Air cylinders are posted singly, and dirt in an open port ruins their seals. Each of the two ports needs a closure that stays in during shipping and is thrown away at installation.

- The port has a 1/4 inch pipe thread, 11.5 mm across its crests and 7 mm deep. Its mouth is chamfered to 14 mm, and the hole is 11.1 mm deep.
- The flat surface round it is 17.5 mm wide.
- It goes in and comes out by hand, without tools, and leaves no shreds in the thread.
- It should add no more than 3 mm to the cylinder's height.
- It must survive parcel handling between -10 and 60 °C.
- With two per cylinder, 20,000 are used each year.

Pushing in is quicker than screwing, so this is a soft plug in LDPE, which gives over the thread crests rather than shredding. It is injection moulded, a cheap way to 20,000 thin pieces a year.

The plug is 11.8 mm wide under the flange, 0.3 more than the crests, and 4 mm long. A 1° taper and a chamfered tip start it easily and release it from the mould. It is hollow, with a wall of 0.8 to 0.9 mm, so it can flex inward. That wall is close to the 1 mm flange, so the two cool evenly.

The 16 mm flange covers the 14 mm chamfer and stays within the flat. But it lies flush there and leaves no gap for a fingernail, so a plain round cap can't be counted on to come out by hand. The flange therefore has a pull tab, 1 mm thick and 6 mm wide, that reaches 13 mm from the plug's axis. Turned across the 19 mm wide ridge that holds the ports, the tab overhangs its side by 3.5 mm, enough for a fingertip. The tab can also catch on the packing, so how well the cap holds in a dropped parcel is to be tested.

CAD program (OpenSCAD, mm):

```openscad
// Port cap. Flange on z = 0, hollow plug below it, pull tab toward +Y.

$fn = 96;

edge = 0.3;
cap_d = 16;
cap_t = 1;
// pull tab, from the plug's axis to past the side of the 19 wide ridge
tab_w = 6;
tab_reach = 13;
// short taper plug, gripped by the port's first two thread crests
plug_d = 11.8;
plug_l = 4;
plug_wall = 0.8;
plug_draft = 1;

plug = plug_d / 2;
lean = plug_l * tan(plug_draft);
hollow = plug - lean - plug_wall;

module flange_and_plug() {
    rotate_extrude()
        polygon([
            [0, cap_t],
            [cap_d / 2, cap_t],
            [cap_d / 2, 0],
            [plug, 0],
            [plug - lean, edge - plug_l],
            [plug - lean - edge, -plug_l],
            [hollow, -plug_l],
            [hollow - lean, 0],
            [0, 0]
        ]);
}

module pull_tab() {
    translate([-tab_w / 2, 0, 0])
        cube([tab_w, tab_reach, cap_t]);
}

union() {
    flange_and_plug();
    pull_tab();
}
```
